- The soft outer skin of a desk robot: it gives grip on the desk, softens knocks and hides the joint between two hard shells.
- Datum: the widest line of the body for heights, the shells' joint for depth.
- Shells inside: 85 mm wide, 39 mm above and 29 mm below the line, domed 26 mm forward. Side pads, 17 mm high from 3.5 mm above the line, stand 1.3 mm proud. Above 26 mm the front shell swells out of the dome, by up to some 2.5 mm in depth, to carry the brow's touch film.
- The face must stay open over two eye pockets that reach 35.5 mm to each side. The upper edge of the touch film at the brow and the lower edge of the one at the chin are to be covered.
- The back panel, 38 mm behind the joint, stays free.
- Outside, a plush cradle takes 90 x 78 mm. Its rib, 3.5 mm wide, runs at top centre with its lower edge 41 mm above the line, entering from the rear.
- Desk: 33 mm below the line.
- Fitted by hand, removable for service, 20,000 a year.

It has to go on over the body's widest line and then stay tight, which calls for stretch: silicone at about 40 Shore A. The rear mouth is 0.94 of the body's outline, so it stretches some 6 percent on the way over and keeps pulling the front lip onto the face.

I press it between two mould halves round a loose core, from which the soft part is peeled. Undercuts inside are therefore free. I use them for eight pockets at the top, eleven in the sole and one at each cheek. They take out weight and leave ribs, with 1.2 mm of skin over them, thinning to some 1.1 mm at the top just ahead of the joint, and at least 1.5 mm at the sole. The body's side pads key into matching hollows.

The opening is 77 x 55 mm with a rolled lip, which clears the eye pockets by almost 3 mm. The groove is 4.2 mm wide, with its floor 40 mm above the line, and flares at the rear to find the rib. The sole is cut flat for the desk.

The part in build123d (millimetres):

```python
"""Sleeve. X runs to the right, Y up from the widest line, Z forward from the shells' joint."""

import math
from functools import cache
from build123d import *

WAIST = 33
HOUSING = (42.5, 39, 29, 2.3, 2.5, (26, 0.15, 2.5), (38, 0.45, 2.1))
SLEEVE = (45, 44.6, 33.5, 2.15, 2.45, (27, 0.15, 2.5), (15.5, 0.93, 2))
FACE_Z, BACK_Z, SLEEVE_END_Z = HOUSING[5][0], -HOUSING[6][0], -SLEEVE[6][0]
DRAFT = 1
SLEEVE_BORE, SLEEVE_MOUTH = (*HOUSING[:6], (27, *HOUSING[6][1:])), 0.94  # it ends in a straight mouth, this share of the waist
OPENING = [(0, -23.6), (8.4, -23.3), (17.2, -22), (26, -19.1), (33, -14.1), (36.9, -7.3), (38.3, 0), (37.5, 10), (33.7, 19.5), (27, 26.8), (17.8, 30.7), (8.4, 31.3), (0, 31.3)]
LIP_R, LIP_H = 1.1, 1.7
GROOVE_W, GROOVE_Y, GROOVE_R, GROOVE_BLEND = 4.2, 40, 0.6, 0.8
GROOVE_FLARE = 2  # at the groove's rear end
SLEEVE_SKIN, SOLE_SKIN = 1.2, 2
TOP_POCKET_X, TOP_POCKET_PITCH, TOP_POCKET_W, TOP_POCKETS = 5.7, 4.9, 2.8, 4
SOLE_POCKET_PITCH, SOLE_POCKET_W, SOLE_POCKETS = 6.2, 3.7, 11
CHEEK_POCKET_AT, CHEEK_POCKET_W, CHEEK_POCKET_ANGLE = (37.5, -18), 5, 55
POCKET_Z = (-6, 13)
KEY_Y, KEY_Z = (3.5, 20.5), 8  # pads on the housing's sides, which key the sleeve
SEAM = [(38.8, 3), (41.5, 2.7), (44, 0.9), (46, 1.2)]
SEAM_W, SEAM_H = 0.4, 0.2
BED_MARGIN = 0.6
BED_END_Z = 9
BROW = [(6.8, 19.1, 20), (21.2, 19.3, 0.6), (25.4, 24.2, 10), (27.7, 28.7, 2), (19, 33.3, 25), (9, 35.2, 25)]
BROW_LIE = (20.1, 24, 24, 6, 18, 52)
SWELL_Y = 26  # above this, under the sleeve, the brow's bed rises out of the dome
PLATE_FRONT = 10
SIDES = (-1, 1)


def squircle(angle, fullness):
    """The point at that angle on a unit superellipse."""
    c, s = math.cos(math.radians(angle)), math.sin(math.radians(angle))
    r = (abs(c) ** fullness + abs(s) ** fullness) ** (-1 / fullness)
    return r * c, r * s


def ring(points):
    """A smooth closed wire through evenly spread points, upright at the first, which is its widest."""
    upright = Vector(0, Vector(points[1]).Y - Vector(points[-1]).Y, Vector(points[1]).Z - Vector(points[-1]).Z) / 2
    return Wire([Edge.make_spline([*points, points[0]], [upright, upright], parameters=list(range(len(points) + 1)), scale=False)])


def waist_points(form, inset=0):
    """The front outline of an outer form, anticlockwise from the right."""
    half, top, bottom, upper, lower = form[:5]
    points = []
    for angle in range(0, 360, 15):
        height, fullness = (top, upper) if angle < 180 else (bottom, lower)
        x, y = squircle(angle, fullness)
        points.append(Vector(x * (half - inset), y * (height - inset)))
    return points


def crown_rings(form, inset, angles):
    """Sections of an outer form, from its back (-90) over the waist (0) to its front (90)."""
    rings = []
    for angle in angles:
        depth, flat, fullness = form[5] if angle > 0 else form[6]
        across, along = squircle(angle, fullness)
        rings.append(ring([point * (flat + (1 - flat) * across) + Vector(0, 0, along * (depth - inset)) for point in waist_points(form, inset)]))
    return rings


@cache
def pebble(form, inset=0):
    """An outer form as one lofted solid, or the same so far under its skin."""
    with BuildPart() as body:
        loft([Face(section) for section in crown_rings(form, inset, range(-90, 91, 10))])
    return body.part


def on_face(x, y):
    """The point of the housing's face that lies behind (x, y), and its normal."""
    return max(pebble(HOUSING).find_intersection_points(Axis((x, y, 0), (0, 0, 1))), key=lambda hit: hit[0].Z)


def symmetric(corners):
    """A polygon from the corners (x, y, radius) of its right half."""
    both = corners + [(-x, y, r) for x, y, r in reversed(corners)]
    with BuildSketch() as sketch:
        with BuildLine():
            FilletPolyline([corner[:2] for corner in both], radius=[corner[2] for corner in both], close=True)
        make_face()
    return sketch.sketch


def flat_place(lie):
    """The front of an electrode's flat middle, at the root of its tail."""
    y, z, tilt = lie[:3]
    return Location((0, y, z), (-tilt, 0, 0))


def wing_place(lie):
    """Within that flat: where the right wing starts to roll, about its own Y."""
    half, slant = lie[3:5]
    return Location((half, 0), slant)


@cache
def foil_form(lie, under=0):
    """All that lies behind an electrode's front, or behind the surface so far under it."""
    radius = lie[5]
    with BuildPart() as form:
        with BuildSketch(Plane(flat_place(lie) * wing_place(lie) * Rot(X=90))):
            with Locations((0, -radius)):
                Circle(radius - under)
                Rectangle(radius, 2 * (radius - under), align=(Align.MAX, Align.CENTER))
        extrude(amount=FACE_Z, both=True)
        split(bisect_by=Plane.YZ)
        mirror(about=Plane.YZ)
    return form.part


def sleeve_keys():
    """The two side pads, tapering both ways from the parting."""
    with BuildPart() as pads:
        with BuildSketch():
            with Locations([(side * SLEEVE[0], sum(KEY_Y) / 2) for side in SIDES]):
                Rectangle(20, KEY_Y[1] - KEY_Y[0])
        extrude(amount=KEY_Z, both=True, taper=2 * DRAFT)
        add(pebble(SLEEVE, SLEEVE_SKIN), mode=Mode.INTERSECT)
    return pads.part


def brow_swell():
    """Carries the brow electrode on under the sleeve, where the dome falls away from it"""
    with BuildPart() as swell:
        with BuildSketch(Plane.XY.offset(BED_END_Z)):
            add(symmetric(BROW))
            offset(amount=BED_MARGIN - 0.1)
        extrude(amount=FACE_Z - BED_END_Z, dir=(0, 0, 1), taper=DRAFT)
        add(foil_form(BROW_LIE), mode=Mode.INTERSECT)
        split(bisect_by=Plane.XZ.offset(-SWELL_Y), keep=Keep.BOTTOM)
    return swell.part


@cache
def housing_skin(form=HOUSING):
    with BuildPart() as skin:
        add(pebble(form))
        add(sleeve_keys())
        add(brow_swell())
    return skin.part


def lip_points():
    """Where the sleeve's opening lies on the face, in step with the points of its outline."""
    right, left = OPENING, [(-x, y) for x, y in reversed(OPENING[1:-1])]
    middle = len(OPENING) // 2
    return [on_face(x, y)[0] for x, y in right[middle:] + left + right[:middle]]


def sleeve_body(proud=0):
    """The sleeve's form: from its rear edge over the waist to the lip, which rolls in and down into the housing."""
    waist, lip = waist_points(SLEEVE, -proud), lip_points()
    outs = [Vector(w.X - p.X, w.Y - p.Y).normalized() for w, p in zip(waist, lip)]
    crest = [p + out * LIP_R + Vector(0, 0, LIP_H + proud) for p, out in zip(lip, outs)]
    rings = crown_rings(SLEEVE, -proud, range(-90, 1, 10))
    for angle in range(10, 91, 10):
        across, along = squircle(angle, 2)
        rings.append(ring([Vector(c.X + (w.X - c.X) * across, c.Y + (w.Y - c.Y) * across, c.Z * along) for w, c in zip(waist, crest)]))
    for angle in (30, 60, 90):
        down, inward = squircle(angle, 2)
        rings.append(ring([c - out * LIP_R * inward - Vector(0, 0, LIP_R * (1 - down)) for c, out in zip(crest, outs)]))
    for step in range(9):
        rings.append(ring([Vector(p.X, p.Y, p.Z + (PLATE_FRONT - p.Z) * step / 8) for p in lip]))
    return Solid.make_loft(rings)


def sleeve_seams():
    """The fine bead that the mould's parting leaves on each side."""
    with BuildPart() as seams:
        with BuildSketch(Plane.XY.offset(SLEEVE_END_Z + 2)):
            with BuildLine():
                upper = Spline([(x, y + SEAM_W / 2) for x, y in SEAM])
                lower = Spline([(x, y - SEAM_W / 2) for x, y in SEAM])
                Line(upper @ 0, lower @ 0)
                Line(upper @ 1, lower @ 1)
            make_face()
        extrude(amount=FACE_Z - SLEEVE_END_Z, dir=(0, 0, 1))
        mirror(about=Plane.YZ)
        add(sleeve_body(SEAM_H), mode=Mode.INTERSECT)
    return seams.part


@cache
def sleeve_outside():
    """The sleeve before it is hollowed: rounded lips, top groove with its blend, sole and seams."""
    top, mouth = SLEEVE[1], (GROOVE_W / 2 + GROOVE_FLARE) * math.sqrt(2)
    with BuildPart() as sleeve:
        add(sleeve_body())
        with BuildSketch():
            with Locations((0, GROOVE_Y)):
                RectangleRounded(GROOVE_W, top, GROOVE_R, align=(Align.CENTER, Align.MIN))
        extrude(amount=2 * FACE_Z, both=True, mode=Mode.SUBTRACT)
        with Locations((0, GROOVE_Y + top / 2, SLEEVE_END_Z)):
            Box(mouth, top, mouth, rotation=(0, 45, 0), mode=Mode.SUBTRACT)
        rim = sleeve.edges().filter_by(GeomType.BSPLINE).filter_by(lambda edge: abs(edge.center().X) < GROOVE_W / 2 + 0.1)
        fillet(rim.filter_by_position(Axis.Y, GROOVE_Y - 0.1, top + 1), GROOVE_BLEND)
        split(bisect_by=Plane.XZ.offset(WAIST), keep=Keep.BOTTOM)
        add(sleeve_seams())
    return sleeve.part


def sleeve_pockets(places, width, height, skin):
    """Pockets that lighten the sleeve from inside and leave ribs between them."""
    with BuildPart() as pockets:
        with BuildSketch(Plane.XY.offset(POCKET_Z[0])):
            with Locations(places):
                Rectangle(width, height)
        extrude(amount=POCKET_Z[1] - POCKET_Z[0])
        add(pebble(SLEEVE, skin), mode=Mode.INTERSECT)
    return pockets.part


@cache
def sleeve_room():
    """The sleeve's bore with the pockets round it."""
    top, bottom = SLEEVE[1:3]
    crown = [(side * (TOP_POCKET_X + k * TOP_POCKET_PITCH), top) for k in range(TOP_POCKETS) for side in SIDES]
    sole = [((k - SOLE_POCKETS // 2) * SOLE_POCKET_PITCH, -bottom) for k in range(SOLE_POCKETS)]
    cheeks = [Location((side * CHEEK_POCKET_AT[0], CHEEK_POCKET_AT[1]), side * CHEEK_POCKET_ANGLE) for side in SIDES]
    with BuildPart() as room:
        add(housing_skin(SLEEVE_BORE))
        extrude(Face(ring([point * SLEEVE_MOUTH for point in waist_points(HOUSING)])), amount=-BACK_Z, dir=(0, 0, -1))
        add(sleeve_pockets(crown, TOP_POCKET_W, top, SLEEVE_SKIN))
        add(sleeve_pockets(sole, SOLE_POCKET_W, 2 * bottom - 16, SOLE_SKIN))
        add(sleeve_pockets(cheeks, CHEEK_POCKET_W, 16, SLEEVE_SKIN))
    return room.part


with BuildPart() as sleeve:
    add(sleeve_outside())
    add(sleeve_room(), mode=Mode.SUBTRACT)

result = sleeve.part
```
